- Dark layer between a control panel and its clear front film; hides the panel and frames what is read or pressed
- Datum: middle of the panel's lower edge, x right, y up; panel 280 × 83 mm
- Displays: 40 × 13 at (−9, 61); 31 × 9.5 at (−4.5, 48)
- 3 mm lamps: (−28.5, 51.5), (−28.5, 46)
- 12 mm keys: y 30, x −32, −17.5, −3, 11.5; they move
- Speed knob, 24 mm, at (63.5, 43), over an 11 mm nut
- Rocker switch at (110, 43), in a panel hole 17.2 × 24.2, with a 21 × 28 rim in front
- Speed marks around the knob, in degrees from +x, with end marks at 230 and −50:
  - 60 Hz: 183, 172, 152, 128, 103, 72, 45, 14, −8
  - 50 Hz: 184, 173, 157, 138, 115, 84, 41, 16, −26
- Splashes, 70% ethanol on the front film
- 300 yearly

Polyester film 0.5 mm thick, laser-cut, suits this layer: the same laser cuts the windows and marks the scales, so 300 a year need no die.

The outline is 274 × 78 mm, which leaves a margin of about 3 mm on the panel. Display windows are 0.7 mm larger than the displays. Key windows are 12.8 mm, so a moving key has 0.4 mm all round. An 18 mm hole clears the potentiometer's nut and stays hidden under the 24 mm knob. The rocker's hole is 1.2 mm longer and wider than the panel's and stays under the switch's rim.

Three arcs of 16, 20 and 24 mm radius bound two rings of marks, the inner for 60 Hz and the outer for 50 Hz. All lie outside the knob's 12 mm radius. They are cut 0.3 mm deep, which leaves 0.2 mm of film. That floor is as dark as the film around it, so bare grooves could hardly be read. White paint therefore fills them. It is wiped flush, so that the front film lies flat, and is dry before that film goes on, which then keeps splashes and ethanol off it. This adds a step by hand to each sheet.

The webs between the two display windows, and between the upper lamp's window and the upper display's, are only about 1 mm wide, so the sheet needs care until it is stuck down.

CAD program (FreeCAD, mm):

```python
"""Overlay backing."""

import FreeCAD as App
import Part
from FreeCAD import Vector

OVERLAY = (274, 78)
BACKING = 0.5
PANEL_MID = 42
DISPLAYS = [((-9, 61), (40, 13)), ((-4.5, 48), (31, 9.5))]
LAMPS = [(-28.5, 51.5), (-28.5, 46)]
KEYS = [(-32 + 14.5 * i, 30) for i in range(4)]
KEY_D = 12
KNOB = (63.5, 43)
SCALE_RADII, SCALE_ENDS = (16, 20, 24), (230, -50)
SCALE_TICKS = ((183, 172, 152, 128, 103, 72, 45, 14, -8), (184, 173, 157, 138, 115, 84, 41, 16, -26))  # 60 Hz, 50 Hz
ROCKER = (110, 43)
ROCKER_HOLE = (17.2, 24.2)
Z = Vector(0, 0, 1)


def block(centre, w, h, t):
    """A box of thickness t on the XY plane, centred on a point."""
    return Part.makeBox(w, h, t, Vector(centre[0] - w / 2, centre[1] - h / 2, 0))


def disc(centre, r, t):
    """A cylinder of thickness t on the XY plane."""
    return Part.makeCylinder(r, t, Vector(*centre, 0))


def control_holes(knob_d, rocker_play, t):
    """The holes of speed knob and rocker, which go through this layer and the front film."""
    return [
        disc(KNOB, knob_d / 2, t),
        block(ROCKER, *[size + rocker_play for size in ROCKER_HOLE], t),
    ]


def panel_windows(t):
    """The windows of displays, keys and lamps, which the overlay's film closes."""
    windows = [block(centre, w + 0.7, h + 0.7, t) for centre, (w, h) in DISPLAYS]
    windows += [disc(centre, KEY_D / 2 + 0.4, t) for centre in KEYS]
    windows += [disc(centre, 1.65, t) for centre in LAMPS]
    return windows


def laminate(t):
    """A plate of thickness t with the overlay's outline and its holes for knob and rocker."""
    layer = block((0, PANEL_MID), *OVERLAY, t)
    corners = [e for e in layer.Edges if abs(e.tangentAt(e.FirstParameter).z) > 0.9]
    return layer.makeFillet(1, corners).cut(control_holes(18, 1.2, t))


def arc_slot(r, width, depth):
    """A round-ended slot along a scale's arc, about the origin."""
    def at(radius, angle, side=0):
        return App.Rotation(Z, angle).multVec(Vector(radius, side, 0))

    end, start = SCALE_ENDS
    mid = (start + end) / 2
    inner, outer = r - width / 2, r + width / 2
    arcs = [
        Part.Arc(at(outer, start), at(outer, mid), at(outer, end)),
        Part.Arc(at(outer, end), at(r, end, width / 2), at(inner, end)),
        Part.Arc(at(inner, end), at(inner, mid), at(inner, start)),
        Part.Arc(at(inner, start), at(r, start, -width / 2), at(outer, start)),
    ]
    return Part.Face(Part.Wire([arc.toShape() for arc in arcs])).extrude(Vector(0, 0, depth))


# the dark adhesive layer under the overlay
backing = laminate(BACKING).cut(panel_windows(BACKING))

# the two speed scales: grooves for white paint, which is wiped flush and not drawn
scales = [arc_slot(r, 0.4, 0.3) for r in SCALE_RADII]
for inner, outer, ticks in zip(SCALE_RADII, SCALE_RADII[1:], SCALE_TICKS):
    tick = Part.makeBox(outer - inner, 0.5, 0.3, Vector(inner, -0.25, 0))
    scales += [tick.rotated(Vector(0, 0, 0), Z, angle) for angle in ticks + SCALE_ENDS]
engraving = scales[0].multiFuse(scales[1:]).removeSplitter()
backing = backing.cut(engraving.translated(Vector(*KNOB, BACKING - 0.3)))

result = backing.removeSplitter()
Part.show(result)
```
